Inside the cover of a small robot, a 30 x 30 x 10 mm fan cools the computer with air from a grille in the front wall. This part carries the fan and slides up into the cover from below. It must click in, come out by finger without tools, and not fit back to front.

Datum: top middle of the part, on its rear face; x forward.
- Two grooves run down 26.5 mm. Their floors are 35.3 mm apart and the rails' edges 30.5. The left groove is 2.65 mm wide in x, the right one 3.45, both from x 0.
- The left groove's floor has a window from 20.3 to 24.2 mm down.
- The fan's centre is 15 mm down, its screw holes on a 24 mm square. Its leads leave at the lower left.
- The front wall is 26.7 mm ahead, 30 mm down. Below the fan the space is open to the warm inside.
- On the right the cover's wall is 18.5 mm from the middle. On the left a web stands 15.5 mm from the middle and ends 26.5 mm down. The grille has five slots of 20 x 3 mm.
- The cover's roof is 1.1 mm above the datum.

Make 150 a year.

Air is the first concern. The space below the fan is open, so without a floor the fan would draw warm air from inside. A sill 29 mm wide therefore reaches forward to x 26, just short of the front wall. One corner is cut for the leads.

The sill alone doesn't close the sides, nor the plate the top. On the right 4 mm would stay open beside the wall, on the left 3.75 mm under the web, above the plate 1.1 mm and ahead of the sill 0.7 mm: 4 x 21 + 3.75 x 10 + 1.1 x 30 + 0.7 x 29 = 175 mm², against 5 x 20 x 3 = 300 mm² of grille. Over a third of the air could thus come from the warm inside. A wider sill would catch on a boss low on the cover's right wall on its way in, so I close the gaps with three pieces of soft self-adhesive foam, which give way: a strip 2 mm thick and 20 long under the sill, standing out 5 mm on the right, a strip 30 x 5 mm, 2 thick, on the plate's top edge, and a pad 7 x 5 mm, 4 thick, on top of the sill's front left corner, standing out 1.5 mm on the left and stuck on once the fan is screwed down. Behind the first strip, below the end of the right rail, 3.5 x 5.4 = 19 mm² would still be open, so the plate has an ear there, 3 mm wide. The slit ahead of the sill, 20 mm², stays open, and so does 0.5 mm round the ear.

I print the part flat in PLA, so the latch bends along its layers. The latch is a finger 18 mm long and 1.5 thick, with a 0.9 mm barb. Going in, it strains by 3 x 1.5 x 0.9 / (2 x 18²) = 0.6 %. Its tail runs on below the rail beside a grip, so two fingertips can pinch it free. The plate is cut back 0.5 mm behind the barb to give it room.

The right tongue is 3.2 mm thick and can't enter the narrower groove. Three small nubs take up the play.

The plate is 6.4 mm thick, so a 16 mm screw gets 6 mm of thread behind the 10 mm fan. The throat is 26 mm across.

The part in FreeCAD (millimetres):

```python
"""Fan mount. The origin is the brief's datum, but here x runs to the left, y up and z forward."""

import FreeCAD as App
import Part
from FreeCAD import Vector

SLIDE_PLAY = 0.25
PILOT_M25 = 2.0
EYE_H = 50.5
RIB_T = 1.6
MOUNT_TOP_H = 65.5
TONGUE_T = 2.4
TONGUE_W = 2.5
TONGUE_L = 6
LEAD_IN = 0.8
KEYED_T = 3.2  # a plain tongue so thick can't enter the latch's groove
NUB_R, NUB_H, NUB_INSETS = 1, 0.3, (3, 23)  # 0.05 tight across the groove
FINGER_W, FINGER_L, BARB, BARB_L = 1.5, 18, 0.9, 3.5  # 0.6 % strain going in
RAIL_L = TONGUE_L + FINGER_L + 2.5
TAIL_L, TAIL_STEP, PINCH_L, PINCH_GAP, GRIP_W, LATCH_RELIEF = 44, 1.8, 10, 2.8, 6, 0.5
FAN_MOUNT_W = 30
FAN_MOUNT_L = 30
FAN_MOUNT_T = 6.4
FAN_THROAT_D = 26
SILL_W = 29
SILL_REACH = 26
EAR_W = 3  # 0.5 short of the cover's right wall
FAN_T = 10
FAN_HOLES = 24


def block(xs, ys, zs):
    """A box between two values of each of x, y and z."""
    spans = (xs, ys, zs)
    return Part.makeBox(*(abs(span[1] - span[0]) for span in spans), Vector(*(min(span) for span in spans)))


def about(middle, width):
    return middle - width / 2, middle + width / 2


def prism(points, direction):
    """A closed outline, extruded."""
    return Part.Face(Part.makePolygon(points + points[:1])).extrude(direction)


FAN_EDGES = (FAN_MOUNT_W, 1, KEYED_T)


def rail_edges(width, hand, plain_t, step, grip_top=None):
    """Both edges of a slide-in mount. The latch's tail stands `step` further out below the rail; it is pinched against a grip, or against the mount itself, and pulled."""
    half, edge, barb = width / 2, width / 2 + TONGUE_W, -TONGUE_L - FINGER_L
    inner, knee = edge - FINGER_W, -RAIL_L - 1
    latch = ((0, 0), (0, -TONGUE_L), (inner, -TONGUE_L), (inner, knee - LEAD_IN), (inner + step, knee - LEAD_IN - step), (inner + step, -TAIL_L), (edge + step, -TAIL_L), (edge + step, knee - step), (edge, knee),
             (edge, barb), (edge + BARB, barb), (edge + BARB, barb + LEAD_IN), (edge, barb + BARB_L), (edge, -LEAD_IN), (edge - LEAD_IN, 0))
    plain = ((half, 0), (half, -RAIL_L), (edge, -RAIL_L), (edge, -LEAD_IN), (edge - LEAD_IN, 0))
    parts = [
        prism([Vector(hand * u, v, 0) for u, v in dict.fromkeys(latch)], Vector(0, 0, TONGUE_T)),
        prism([Vector(-hand * u, v, 0) for u, v in plain], Vector(0, 0, plain_t)),
        block((hand * (inner + step), hand * (edge + step)), (-TAIL_L, PINCH_L - TAIL_L), (0, KEYED_T)),
    ]
    if grip_top:
        parts.append(block(about(hand * (inner + step - PINCH_GAP - GRIP_W / 2), GRIP_W), (-TAIL_L, grip_top), (0, KEYED_T)))

    # Three nubs press the tongues on one wall of their grooves, so that the mount can't rock
    middle = half + TONGUE_W / 2
    parts.append(Part.makeSphere(NUB_R, Vector(hand * middle, -NUB_INSETS[0], TONGUE_T + NUB_H - NUB_R)))
    for inset in NUB_INSETS:
        parts.append(Part.makeSphere(NUB_R, Vector(-hand * middle, -inset, plain_t + NUB_H - NUB_R)))
    return parts[0].multiFuse(parts[1:])


def relieve_edge(mount, width, hand, length, thick):
    """A mount that runs on below its rail is cut back behind the latch, so that the barb swings clear of its window."""
    return mount.cut(block((hand * (width / 2 - LATCH_RELIEF), hand * width / 2), (-length, BARB_L - TONGUE_L - FINGER_L), (0, thick)))


edges = rail_edges(*FAN_EDGES, TAIL_STEP, -FAN_MOUNT_L)
length = FAN_MOUNT_L + SLIDE_PLAY + RIB_T
plate = block(about(0, FAN_MOUNT_W), (-length, 0), (0, FAN_MOUNT_T))
ear = block((-FAN_MOUNT_W / 2 - EAR_W, -FAN_MOUNT_W / 2), (-length, -RAIL_L - 2 * SLIDE_PLAY), (0, FAN_MOUNT_T))  # an ear fills the gap below the right rail
mount = plate.multiFuse([edges, ear]).removeSplitter()
mount = relieve_edge(mount, *FAN_EDGES[:2], length, FAN_MOUNT_T)

eye = Vector(0, EYE_H - MOUNT_TOP_H, 0)
holes = [Part.makeCylinder(FAN_THROAT_D / 2, FAN_MOUNT_T, eye)]
for x in about(0, FAN_HOLES):
    for y in about(0, FAN_HOLES):
        holes.append(Part.makeCylinder(PILOT_M25 / 2, FAN_MOUNT_T, eye + Vector(x, y, 0)))
mount = mount.cut(holes)

# A sill reaches to the front wall, so that the fan draws through the grille; its leads leave by the cut corner. Soft foam, stuck on, closes the gaps beside it
half = SILL_W / 2
outline = ((-half, FAN_MOUNT_T), (half - FAN_T, FAN_MOUNT_T), (half, FAN_MOUNT_T + FAN_T), (half, SILL_REACH), (-half, SILL_REACH))
sill = prism([Vector(x, -FAN_MOUNT_L - SLIDE_PLAY, z) for x, z in outline], Vector(0, -RIB_T, 0))

result = mount.fuse(sill).removeSplitter()
Part.show(result)
```
